Between two gears in the side of a robot's hand, an idler passes the tool drive on. Its neighbours, both module 1.5, have 40 teeth at 51 mm and 24 teeth at 39 mm, in one line on opposite sides. Taking the floor of the gear room as z = 0, their teeth lie from z = 2 to 14. The idler runs on a 12 × 28 × 8 ball bearing that a fixed pin holds at z = 4 to 12. The room is 54 mm wide and its cover lies at z = 22.8. Each mesh carries up to 470 N, in both directions, and the idler reaches 3,750 rpm in grease. 300 are made each year.

Both distances give the same answer: 28 teeth, 45 mm over the tips, which leaves 4.5 mm to each side of the room. The face is 12 wide, like its neighbours'.

The bearing sits inside the gear. Its 28 mm seat leaves 5.1 mm of steel under the tooth roots, so the ring stays round under load. A lip, 2 thick and bored to 24, stops the outer ring on the floor side; a press fit of 0.02 mm holds it the other way.

Forces from both meshes add up on an idler: 940 N on the bearing at peak. Its teeth also bend both ways in every turn, which is a reason for case-hardened 16MnCr5. The gear is turned and hobbed, and the bearing seat is ground after hardening, true to the teeth. A wheel can't grind a sharp corner at the lip: it would leave a radius, and the bearing's own corner clears only 0.3 mm. So the seat has a relief groove at the lip, 2 mm wide and 0.3 mm deep, turned before hardening; 4.8 mm of steel stays under the roots there, and the outer ring still sits on 5.5 mm of its width.

The model, in build123d:

```python
"""Idler gear. The floor of the gear room lies at z = 2 here, so the teeth stand from z = 4 to 16."""

import math
from typing import NamedTuple
from build123d import *

HERE = Pos(0, 0, 0)
LEAD_IN, LEAD_SLOPE = 0.5, 0.4  # shafts enter lip seals on a 22 degree taper, as DIN 3760 asks
PRESS = 0.02


def up(z):
    return Pos(0, 0, z)


def polar(r, angle):
    return r * math.cos(math.radians(angle)), r * math.sin(math.radians(angle))


BACKLASH = 0.1  # the flanks stay as hobbed and hardened, for the shop has no gear grinder


class Gear(NamedTuple):
    module: float
    teeth: int
    z0: float
    z1: float
    backlash: float = BACKLASH

    @property
    def tip(self):
        return round(self.module * (self.teeth + 2), 1)

    @property
    def hub_bore(self):
        """Over the teeth of a hub that slides on it as a spline."""
        return round(self.module * (self.teeth - 1), 1)

    def centres(self, mate):
        return self.module * (self.teeth + mate.teeth) / 2


UPPER_GEAR, IDLER_GEAR, LOWER_GEAR = (Gear(1.5, teeth, 4, 16) for teeth in (40, 28, 24))
IDLER_BEARING = (12, 28, 8)


def outline(points, plane=Plane.XY):
    """A closed sketch through corners (x, y) or (x, y, radius)."""
    area = sum(a[0] * b[1] - a[1] * b[0] for a, b in zip(points, [*points[1:], points[0]]))
    with BuildSketch(plane) as s:
        Polygon(*[p[:2] for p in (points if area > 0 else points[::-1])], align=None)
        for x, y, r in (p for p in points if len(p) == 3):
            fillet(s.vertices().sort_by_distance((x, y, 0))[0], r)
    return s.sketch


def pad(sketch, z0, z1, at=HERE, taper=0, mode=Mode.ADD):
    extrude(at * up(z0) * sketch, z1 - z0, taper=taper, mode=mode)


def pocket(sketch, z0, z1, at=HERE):
    pad(sketch, z0, z1, at, mode=Mode.SUBTRACT)


def spin(profile, at=HERE, mode=Mode.ADD, arc=360):
    """Revolves corners (radius, z) about the z axis of at."""
    revolve(at * outline(profile, Plane.XZ), Axis(at), arc, mode=mode)


class Turned(NamedTuple):
    """Steps (diameter, z at which it ends) from start on, outside and in the bore; every outer corner is chamfered."""
    start: float
    outside: tuple
    bore: tuple = ()
    edge: float = LEAD_IN
    lead: tuple = ()  # a long taper in place of a chamfer: step, 0 at its start or 1 at its end, length
    mouth: float = 0  # another chamfer at the bore's start

    def side(self, steps, sign):
        points, z = [], self.start
        for k, (d, end) in enumerate(steps):
            edge = self.edge if sign > 0 or d > 14.5 else 0  # small bores are only deburred
            before, after = (min(edge, max(0, sign * (d - steps[n][0]) / 4)) if 0 <= n < len(steps) else edge for n in (k - 1, k + 1))
            cuts = [(before, before), (after, after)]
            if sign > 0 and self.lead[:1] == (k,):
                cuts[self.lead[1]] = LEAD_SLOPE * self.lead[2], self.lead[2]
            if sign < 0 and k == 0 and self.mouth:
                cuts[0] = self.mouth, self.mouth
            points += [(d / 2 - sign * cuts[0][0], z), (d / 2, z + cuts[0][1])] if d and before else [(d / 2, z)]
            points += [(d / 2, end - cuts[1][1]), (d / 2 - sign * cuts[1][0], end)] if d and after else [(d / 2, end)]
            z = end
        return points

    @property
    def end(self):
        return self.outside[-1][1]

    def profile(self):
        return self.side(self.outside, 1) + self.side(self.bore or ((0, self.end),), -1)[::-1]


SEAT_RELIEF = 2, 0.3  # width and depth of a groove in which the grinding wheel runs out at the lip
IDLER_BLANK = Turned(IDLER_GEAR.z0, ((IDLER_GEAR.tip, IDLER_GEAR.z1),),
                     ((24, IDLER_GEAR.z0 + 2), (IDLER_BEARING[1] - PRESS + 2 * SEAT_RELIEF[1], IDLER_GEAR.z0 + 2 + SEAT_RELIEF[0]),
                      (IDLER_BEARING[1] - PRESS, IDLER_GEAR.z1)))


def half_gap(module, teeth, r, backlash=BACKLASH):
    """Half the angle of an involute tooth gap at radius r, in degrees."""
    def involute(a):
        return math.tan(a) - a
    pitch, pressure = module * teeth / 2, math.radians(20)
    roll = math.acos(min(1, pitch * math.cos(pressure) / r))
    return math.degrees((math.pi * module / 2 + backlash) / (2 * pitch) - involute(pressure) + involute(roll))


def tooth_gaps(g):
    """A tooth stands on +x."""
    pitch = g.module * g.teeth / 2
    root, tip = pitch - 1.25 * g.module, pitch + 1.2 * g.module
    low = max(root, pitch * math.cos(math.radians(20)))
    left, right = ([polar(r, side * half_gap(g.module, g.teeth, r, g.backlash)) for r in (root, low, pitch, tip)] for side in (1, -1))
    with BuildSketch() as gap:
        with BuildLine():
            ThreePointArc(*left[1:])
            ThreePointArc(*right[1:])
            Line(left[3], right[3])
            Polyline(*([left[1], left[0], right[0], right[1]] if low > root else [left[0], right[0]]))
        make_face()
    with BuildSketch() as s:
        with PolarLocations(0, g.teeth, 180 / g.teeth):
            add(gap.sketch)
    return s.sketch


def gear_wheel(blank, gear):
    spin(blank.profile())
    pocket(tooth_gaps(gear), gear.z0, gear.z1)


with BuildPart() as p:
    gear_wheel(IDLER_BLANK, IDLER_GEAR)

result = p.part
```
